- A one-way valve on a dust bin. It stays shut while the robot vacuums and opens when a dock sucks the bin empty.
- Datum: centre of the port in the bin's upright rear wall.
- Port: 15 mm wide, 17 mm high.
- Round it, the wall has a recess 19.4 mm wide, 22.4 mm high and 1 mm deep on the outside.
- Outside, a foam gasket leaves 20 × 23 mm free.
- Pressure: up to 5.2 kPa pulling inward; the dock pulls outward and should open it by about 40°.
- Dry dust, hair and grit pass through.
- Two on each bin; 60,000 a year.

The air itself can work this valve, so it needs neither hinge nor spring. A sheet of EPDM, 19 × 22 mm, hangs over the port. Only the top 2.5 mm, above the port, is glued; below that the rubber bends as the dock's suction lifts it.

It overlaps the port by 2 mm at the sides and 2.5 mm at top and bottom, so suction from inside presses it onto a land all round. The force is 5.2 kPa × 255 mm² = 1.3 N. At 1 mm it fills the recess and stays flush, so the bin can slide out past the gasket. So thin a sheet will bow into the port at full suction, and its seal there has to be tested.

Being flat, it is cut from sheet on a steel-rule die.

CAD program (FreeCAD, mm):

```python
"""Port flap."""

import FreeCAD as App
import Part
from FreeCAD import Vector

BIN_PORT = (84.5, 15, 17)


def pad(w, h, t, at=(0, 0), r=0):
    plate = Part.makeBox(w, h, t, Vector(at[0] - w / 2, at[1] - h / 2, 0))
    if r:
        corners = [
            e for e in plate.Edges
            if e.BoundBox.ZLength > t / 2
        ]
        plate = plate.makeFillet(r, corners)
    return plate


FLAP_T = 1

result = pad(BIN_PORT[1] + 4, BIN_PORT[2] + 5, FLAP_T, r=1)
Part.show(result)
```
